By hand, in the field and in rain, this part locks a drone's arm to its body and lets it go again. Along the arm, from the end of the body's stub: the body's half has an M48 x 1.5 outside thread from 8 to 17.5, and a 46 mm neck from 4.5 to 8 that holds a rubber ring of 1.5 mm cord; it is 50 across below 1.5. The arm's half has a flange, 46 across, from 17.5 to 20.5. Behind it is a 40 mm tube with four screw heads, 42.8 across them, over which the part must slide back. The arm's lift bends the joint with 19 N m. Vibration must not loosen the part. The volume is 1200 a year.

A union nut answers all of this: a lip behind the flange draws it to the body, and the part stays captive on the arm. Glass-filled nylon, PA6-GF30, is light and doesn't corrode. It is moulded with a plain bore, then bored and threaded on a lathe, because at 1200 a year an unscrewing core is hard to pay back.

The lip's bore is 43.2 mm, which passes the screw heads and still covers 1.4 mm of flange all round. Bending of 19 N m peaks at about 19,200 / (π x 22.3²) = 12 N/mm on that lip, or 9 MPa of bearing. The thread runs from 10 to 17.5: five turns.

Near the mouth a 48.6 mm relief squeezes the rubber ring by 13%, and that drag holds the setting. Outside, 54 mm across and 21.5 mm long, 20 flutes 1 mm deep give wet fingers a grip and leave 1.5 mm of wall, or 1.2 mm at the chamfered mouth.

CAD program (build123d, mm):

```python
"""Collar. A union nut: its lip draws the plug's flange against the socket's face."""

import math
from build123d import *

DRAFT = math.tan(math.radians(0.6))
FACE_Z = 17.5  # the shoulder that the collar draws shut
THREAD_D = 48  # M48 x 1.5
CARRIER_T = 3
LEAD = 0.5  # lead-in chamfers
COLLAR_Z = (2, 23.5)
COLLAR_D = 54
COLLAR_EDGE = 1.2
COLLAR_FLUTES = 20
FLUTE_R = 2.5
FLUTE_DEPTH = 1
COLLAR_BORE = 43.2  # it passes the screws' heads
COLLAR_RELIEF_D = 48.6  # it squeezes the lock ring by 13%
COLLAR_THREAD_Z = 10
FLANGE_Z = FACE_Z + CARRIER_T
BOTTOM = (Align.CENTER, Align.CENTER, Align.MIN)


def turned(*points):
    """A half section (radius, height), to be revolved about z. A third number rounds that corner."""
    with BuildSketch(Plane.XZ) as section:
        with BuildLine():
            Polyline(*[point[:2] for point in points], close=True)
        make_face()
        for r, z, radius in (point for point in points if len(point) == 3):
            fillet(section.vertices().sort_by_distance((r, z, 0))[0], radius)
    return section.sketch


def collar_body(bore):
    """The fluted collar; bore: its inner outline from the lip to the mouth."""
    (mouth, back), outer = COLLAR_Z, COLLAR_D / 2
    lean = (back - mouth) * DRAFT
    with BuildPart() as collar:
        revolve(turned((COLLAR_BORE / 2, back), (COLLAR_BORE / 2, FLANGE_Z), *bore, (outer, mouth),
                       (outer - lean, back - COLLAR_EDGE), (outer - lean - COLLAR_EDGE, back)), Axis.Z)
        with Locations((0, 0, mouth)), PolarLocations(outer + FLUTE_R - FLUTE_DEPTH, COLLAR_FLUTES, 180 / COLLAR_FLUTES):
            Cone(FLUTE_R, FLUTE_R + lean, back - mouth, align=BOTTOM, mode=Mode.SUBTRACT)
    return collar.part


relief, thread, mouth = COLLAR_RELIEF_D / 2, THREAD_D / 2, COLLAR_Z[0]

result = collar_body([(relief, FLANGE_Z), (relief, FACE_Z), (thread, FACE_Z), (thread, COLLAR_THREAD_Z), (relief, COLLAR_THREAD_Z),
                    (relief, mouth + 2 * LEAD), (relief + LEAD, mouth)])
```
